A pipette handle has a row of three small control keys, and this is the centre one. Distances forward are from the face of the circuit board behind it.
- Switch: a snap dome on the board, 4 mm across, 0.2 mm high, 3 N. The key flattens it after 0.35 mm of travel.
- Panel: 1.8 to 3.0 mm forward. Its opening is 7.0 mm wide at the foot and 5.6 mm at the top, and reaches 4.2 mm below and 4.9 mm above the dome's centre. The top edge is hollowed to a 58 mm radius.
- The next openings are 0.9 mm away.
- Below the key, the display's window stands on the panel's front. Its top edge is level with the foot of the opening, and it reaches the handle's skin.
- Foam on the board, 1.5 mm thick with a 4.2 mm hole round the dome, returns the key.
- The handle's skin, almost flat here, is 6.5 mm forward; the key lies level with it.
- Found by touch through a glove, pressed with at most 5 N, and never falls out.
- Wiped with 70% ethanol.
- 10,000 a year.

A press of 0.35 mm must reach the dome without the key jamming or dropping out. The key is moulded in PC-ABS and has 0.13 mm of clearance all round in its opening.

A flange 0.7 mm thick overlaps the panel's back by 0.37 mm, so the key can only be fitted from behind. It leaves 1.8 - 0.7 = 1.1 mm for the 1.5 mm foam, which is therefore always squeezed and holds the key out without rattle. Towards the next opening the flange takes 0.37 of the 0.9 mm web, which leaves room for a neighbour's flange.

The pip ends 0.35 mm from the board. It moves 0.15 mm freely, then flattens the 0.2 mm dome. Its end is 1.1 mm across, so 5 N gives 5 / 0.95 = 5.3 MPa, and it thickens towards the face.

The body is hollow behind a 1.5 mm face, which avoids sink marks. A raised mark, 1.9 x 1.2 mm and 0.3 mm high, can be felt through a glove.

The model, in CadQuery:

```python
"""Middle key.

The origin is on the handle's parting plane, at its lower end; z is up and forward is -y.
The face of the circuit board is at y = -9.4.
"""

from math import cos, hypot, pi, radians, sin, sqrt, tan
import cadquery as cq

# height, half width, depth to the front, fullness, rise
ROWS = [(0, 11.6, 11.6, 2, -0.01), (10, 11.9, 13, 2.3, 0), (20, 12.3, 14.3, 2.7, 0), (30, 13, 15.2, 3.1, 0),
        (40, 13.9, 15.7, 3.4, 0), (50, 14.7, 16, 3.7, 0), (60, 15, 16, 3.8, 0), (70, 14.9, 16, 3.8, 0),
        (80, 14.4, 15.8, 3.6, 0), (88, 14, 15.6, 3.2, 0.02), (93, 14.1, 15.7, 2.9, 0.05),
        (96.5, 15, 16.4, 2.6, 0.08), (99.4, 17, 18, 2.3, 0.1)]
WINDOW_TOP, KEY_ROW, KEY_SPLIT = 73.3, (82.9, 83.6), (4, 3.1)  # row: at the middle and the ends; split: below and above
POCKET_Y, FLOOR_Y, WEB, KEY_PLAY, KEY_TRAVEL = -12.4, -11.2, 0.9, 0.15, 0.35
FLANGE = 0.7
KEY_DOT = (0, 76.6)
DOME = (0, 77.5)
KEY_PIP = 1.1
BOARD_Y = -8.4
BOARD_T = 1


def upright(y):
    """The plane at y, seen from the front: x to the right, z up."""
    return cq.Workplane("XZ", origin=(0, y, 0))


def section(z, half, depth, n, rise):
    """Points on the front half of a rounded section, which leans in from the parting plane."""
    points = []
    for k in range(17):
        c, s = cos(k * pi / 16), abs(sin(k * pi / 16))
        r = (abs(c) ** n + s ** n) ** (-1 / n)
        y = depth * r * s
        points.append(cq.Vector((half - y * 0.02 * (n - 1.5)) * r * c, -y, z - rise * y))
    return points


def lofted(rows):
    """A smooth half body through the rows, closed by flat faces."""
    skin = cq.Face.makeSplineApprox([section(*row) for row in rows], tol=0.005, minDeg=3, maxDeg=3)
    foot, *seams, top = sorted(skin.Edges(), key=lambda e: e.Center().z)
    chords = [cq.Edge.makeLine(edge.startPoint(), edge.endPoint()) for edge in (foot, top)]
    rims = ([foot, chords[0]], [top, chords[1]], seams + chords)
    caps = [cq.Face.makeFromWires(cq.Wire.assembleEdges(rim)) for rim in rims]
    return cq.Workplane(obj=cq.Solid.makeSolid(cq.Shell.makeShell([skin, *caps])).fix())


def handle(inset=0):
    """The front half of the handle's solid shape, inset under its skin."""
    rows = []
    for below, row, above in zip([ROWS[0], *ROWS], ROWS, [*ROWS[1:], ROWS[-1]]):
        sizes = [row[i] - inset * hypot(1, (above[i] - below[i]) / (above[0] - below[0])) for i in (1, 2)]
        rows.append((row[0], *sizes, *row[3:]))
    return lofted(rows)


def key_outline(y, grow=0, narrow=0):
    """The key's share of the panel at y, less half a web, enlarged by grow and scaled to be narrower by narrow on each side."""
    (middle, ends), (low, high), foot = KEY_ROW, KEY_SPLIT, WINDOW_TOP - WEB / 2
    radius = 9 ** 2 / 2 / (ends - middle)
    inset = WEB / 2 - grow
    lean = (low - high) / (middle + 2 - foot)
    side = low - inset * hypot(1, lean)  # half width at the foot's height

    # the upper corners, where the leaning sides meet the arc
    centre, r = middle + radius, radius + inset
    b = side - lean * (centre - foot)
    drop = (sqrt((1 + lean ** 2) * r ** 2 - b ** 2) - b * lean) / (1 + lean ** 2)
    x0, z0 = side - lean * inset, foot + inset
    x1, z1 = b + lean * drop, centre - drop

    scale = 1 - 2 * narrow / min(2 * x0, z1 - z0)
    mid = (z0 + z1) / 2

    def at(x, z):
        return x * scale, mid + (z - mid) * scale

    return (
        upright(y)
        .moveTo(*at(-x0, z0))
        .lineTo(*at(x0, z0))
        .lineTo(*at(x1, z1))
        .threePointArc(at(0, middle - inset), at(-x1, z1))
        .close()
    )


def raised(grow, y0, y1, taper=0):
    """The key's outline on the front, drawn from y0 forward to y1 and narrowing by taper."""
    if taper:
        near = key_outline(y0, grow).val()
        far = key_outline(y1, grow, (y0 - y1) * tan(radians(taper))).val()
        return cq.Workplane(obj=cq.Solid.makeLoft([near, far], True))
    return key_outline(y0, grow).extrude(y0 - y1)


marks = upright(POCKET_Y).center(*KEY_DOT).slot2D(1.9, 1.2).extrude(8).intersect(handle(-0.3))
hollow = raised(-1.2, FLOOR_Y + 1.2, -20, 1).intersect(handle(1.5))

pip_length = 4.85
pip = cq.Solid.makeCone(
    KEY_PIP / 2,
    KEY_PIP / 2 + pip_length * tan(radians(2.5)),
    pip_length,
    pnt=cq.Vector(DOME[0], BOARD_Y - BOARD_T - KEY_TRAVEL, DOME[1]),
    dir=cq.Vector(0, -1, 0),
)

key = (
    raised(-KEY_PLAY, FLOOR_Y, -20, 0.8)
    .intersect(handle())
    .union(raised(0.35, FLOOR_Y + FLANGE, FLOOR_Y))
    .union(marks)
    .cut(hollow)
    .union(cq.Workplane(obj=pip))
)

result = key
```
